Twelve RJ45 ports share a two-part metal case, and this is the front part. Datum: middle of its front face, depths inward.

Ports: two rows of six at 15.5 mm, 11.9 x 6.8, floors 6.5 from the middle, latches outward. Slots are 6.3 wide to 15.1 and 4.06 to 16.3, caught 2.4 deep. A 92.6 x 9.8 x 0.5 number strip goes between.

Inside, two circuit boards, 97 wide and 1.2 thick, lie 1 above and below the middle, from 1.35 deep, and need carrying at their edges. Their jacks reach 12 deep and 14.5 from the middle, and 17.1 in a band 8.3 wide over each port.

It stands flush in a 99.2 x 35.6 window of 1.5 sheet, entered from behind, and must not pull through at 50 N. The sheet's flange lies 20.25 up. An M2.5 screw through it, 30.3 left and 14.2 deep, must draw the case against it.

The rear part meets it 26.5 deep. Its tongues reach forward: 14 wide at the middle, top and bottom, sloping 1.2°, with M2 screws 14.2 deep; and 10.6 wide, 29.3 each side, flexing inward 0.35. 20,000 yearly.

A zinc die casting, nickel plated, gives the ports, their 2.4 mm latch ledges and the screw seats in one conducting piece.

The face is 98.7 x 35.1, which leaves 0.25 round it in the window. Behind it, 1.75 deep, the body steps out by about 0.9 above and below and 1.7 at the ends. That shoulder stops the case from being pulled through.

Both screw types form their threads in ribs inside the long walls, with about 3 mm of thread for each. Two pads, 1.5 wide, flank the upper left tongue and rise to 20.175. The M2.5 screw pulls them against the flange while the tongue between stays free to flex.

At the middle, top and bottom, 10 mm seats slope as the tongues do, so the M2 screws clamp metal flat on metal. The number strip lies in a rim under four lugs, each with a window behind it so that the die needs no slide.

The part in CadQuery (millimetres):

```python
"""Front shell."""

from math import copysign, radians, tan
import cadquery as cq

PANEL_H = 43.65
STEEL = 1.5
COAT_PLAY = 0.15
FLANGE_D = 21
WINDOW, WINDOW_PLAY = (99.2, 35.6), 0.25
SLOT_PITCH = 29.3
LOCK_X, LOCK_Y = 30.3, 14.2
SCREW_PILOT = 2.2
ARM_Z = PANEL_H / 2 - STEEL - COAT_PLAY
PORTS, PORT_PITCH, PORT_W, PORT_H, FLOOR = 6, 15.5, 11.9, 6.8, 6.5
LATCH_W, LATCH_TOP, KEY_W, KEY_TOP = 6.3, 15.1, 4.06, 16.3
CATCH_Y = 2.4
LEAD_ANGLE = 30
MODULE_D, SEAM_Y, FACE_T = 34.5, 8, 1.2
LAP_PLAY = 0.1
DRAFT_OUT, DRAFT_IN = 0.6, 1.2
ROOM, ROOM_R, ROOT_R = (97.3, 34.6), 0.6, 0.3  # inside, at the face
FRONT = (102.6, 37.4)
SHELL_R = 0.8
SHELL_PLAY, EDGE_R, LAND = 0.2, 0.4, 0.3
TONGUE_W = 10.6
SEAT_W, SEAT_Y = 10, 11  # a screw clamps each middle tongue on a taper seat of the front shell
SHELL_PILOT = 1.8
PILOT_SINK = 2.6
PAD_W, PAD_L, PAD_TOP = 1.5, 6, ARM_Z  # the lock screw draws two pads against the flange
RIB_W, RIB_Z, RIB_END = 5.4, 15.2, 18  # ribs take the lock screw and the shell screws
RAIL_W, RAIL_END = 1, 4  # carries the boards' edges
LABEL, LABEL_RIM, LABEL_RIM_H, LABEL_PLAY = (92.6, 9.8, 0.5), (95, 12), 1.5, 0.2
CLIP = (2.6, 1.2)
BOARD_Z = 1
SIDES = (1, -1)


def row(count, pitch):
    return [(i - (count - 1) / 2) * pitch for i in range(count)]


PORT_XS = row(PORTS, PORT_PITCH)
CLIPS = [(x * PORT_PITCH, z * (LABEL[1] / 2 + LABEL_PLAY - CLIP[1] / 2)) for x in SIDES for z in SIDES]
PAD_XS = [s * (TONGUE_W + PAD_W + 2 * LAND) / 2 - SLOT_PITCH for s in SIDES]
FRONT_D, SHOULDER_Y = MODULE_D - SEAM_Y, STEEL + WINDOW_PLAY


def prism(y0, y1, size, at=((0, 0),), taper=0, r=0, end_r=0):
    """Rectangles at the places (x, z), extruded from y0 to y1 and narrowing by the taper."""
    start = cq.Workplane(cq.Plane((0, y0, 0), (1, 0, 0), (0, y1 - y0, 0)))
    if r:
        profile = start.rect(size[0] - 2 * r, size[1] - 2 * r).offset2D(r)
    else:
        profile = start.rect(*size)
    block = profile.extrude(abs(y1 - y0), taper=taper)
    if end_r:
        block = block.faces(">Y" if y1 > y0 else "<Y").edges().fillet(end_r)
    return cq.Workplane().newObject([block.val().moved(cq.Location((x, 0, z))) for x, z in at])


def slope(depth, angle):
    return depth * tan(radians(angle))


SEAT_Z = FRONT[1] / 2 + LAP_PLAY + slope(FRONT_D - LOCK_Y, DRAFT_IN)


def clip_windows():
    """The core reaches through the face to form the underside of each clip."""
    under = -LABEL[2] - SHELL_PLAY
    return prism(FACE_T, under, [side + 2 * slope(FACE_T - under, DRAFT_IN) for side in CLIP], CLIPS, taper=DRAFT_IN)


def shell_face(shell, depth):
    """What both shells have: the room for the jacks, twelve ports, and the rim that holds the number strip."""
    def ports(y0, y1, width, top, grow, taper):
        return prism(y0, y1, (width + grow, top - FLOOR + grow), [(x, s * (top + FLOOR) / 2) for x in PORT_XS for s in SIDES], taper=taper)

    grow = 2 * slope(depth - CATCH_Y, DRAFT_IN)
    for end, height in (CATCH_Y, ROOM[1]), (FACE_T, 2 * LATCH_TOP):  # the latch catches behind the ledge between these two
        shell = shell.cut(prism(depth, end, (ROOM[0] + grow, height + grow), taper=DRAFT_IN, r=ROOM_R + grow / 2, end_r=ROOT_R))
    shell = shell.union(prism(FACE_T, RAIL_END, (RAIL_W + LAND, 2 * BOARD_Z - SHELL_PLAY), [(s * (ROOM[0] - RAIL_W + LAND) / 2, 0) for s in SIDES], taper=DRAFT_IN))
    for width, top in (PORT_W, FLOOR + PORT_H), (LATCH_W, LATCH_TOP), (KEY_W, KEY_TOP):  # drafted inward from a chamfered mouth
        shell = shell.cut(ports(CATCH_Y, 0, width, top, 2 * slope(CATCH_Y - LAND, DRAFT_IN), DRAFT_IN))
        shell = shell.cut(ports(0, LAND, width, top, 2 * slope(LAND, LEAD_ANGLE), LEAD_ANGLE))
    return (
        shell
        .union(prism(0, -LABEL_RIM_H, LABEL_RIM, taper=DRAFT_IN))
        .cut(prism(-LABEL_RIM_H, 0, [side + 2 * LABEL_PLAY for side in LABEL[:2]], taper=DRAFT_IN))
        .union(prism(-LABEL[2] - SHELL_PLAY, -LABEL_RIM_H, (CLIP[0], CLIP[1] + LAND), [(x, z + copysign(LAND / 2, z)) for x, z in CLIPS], taper=DRAFT_IN))
        .cut(clip_windows())
    )


def make_front_shell():
    top, seat = FRONT[1] / 2, FRONT[1] / 2 + LAP_PLAY
    shell = prism(FRONT_D, SHOULDER_Y, FRONT, taper=DRAFT_OUT, r=SHELL_R)
    shell = shell.union(prism(SHOULDER_Y, 0, [side - 2 * WINDOW_PLAY for side in WINDOW], taper=DRAFT_OUT, r=ROOT_R))

    # the seats slope as the tongues do
    seats = (
        cq.Workplane("YZ")
        .polyline([(SEAT_Y - PAD_L / 2, 0), (FRONT_D, 0), (FRONT_D, top), (FLANGE_D, seat + slope(FRONT_D - FLANGE_D, DRAFT_IN)),
                   (SEAT_Y, seat + slope(FRONT_D - SEAT_Y, DRAFT_IN)), (SEAT_Y - PAD_L / 2, top - LAND)])
        .close()
        .extrude(SEAT_W / 2, both=True)
        .mirror("XY", union=True)
    )
    shell = shell.union(seats)

    front, back = LOCK_Y - PAD_L / 2, LOCK_Y + PAD_L / 2
    for x in PAD_XS:
        pad = (
            cq.Workplane("YZ", origin=(x, 0, 0))
            .polyline([(front - PAD_L, 0), (FRONT_D, 0), (FRONT_D, top), (FLANGE_D, top + slope(FRONT_D - FLANGE_D, DRAFT_IN)),
                       (back, PAD_TOP), (front, PAD_TOP - slope(PAD_L, DRAFT_OUT)), (front - PAD_L, top - LAND)])
            .close()
            .extrude(PAD_W / 2, both=True)
        )
        shell = shell.union(pad)

    shell = shell_face(shell, FRONT_D)
    roof = top - EDGE_R
    shell = shell.union(prism(CATCH_Y, RIB_END, (RIB_W, roof - RIB_Z), [(x, s * (roof + RIB_Z) / 2) for x, s in [(-LOCK_X, 1), (0, 1), (0, -1)]], taper=DRAFT_IN))

    lock_pilot = cq.Workplane("XY", origin=(-LOCK_X, LOCK_Y, top)).circle(SCREW_PILOT / 2).extrude(-top)
    pilot_r, sink_r = SHELL_PILOT / 2, PILOT_SINK / 2
    shell_pilot = (
        cq.Workplane("XZ", origin=(0, LOCK_Y, SEAT_Z))
        .polyline([(0, -top), (pilot_r, -top), (pilot_r, pilot_r - sink_r), (sink_r, 0), (sink_r, LAND), (0, LAND)])
        .close()
        .revolve(360, (0, 0, 0), (0, 1, 0))
    )
    return shell.cut(lock_pilot).cut(shell_pilot).cut(shell_pilot.mirror("XY", (0, 0, 0)))


result = make_front_shell()
```
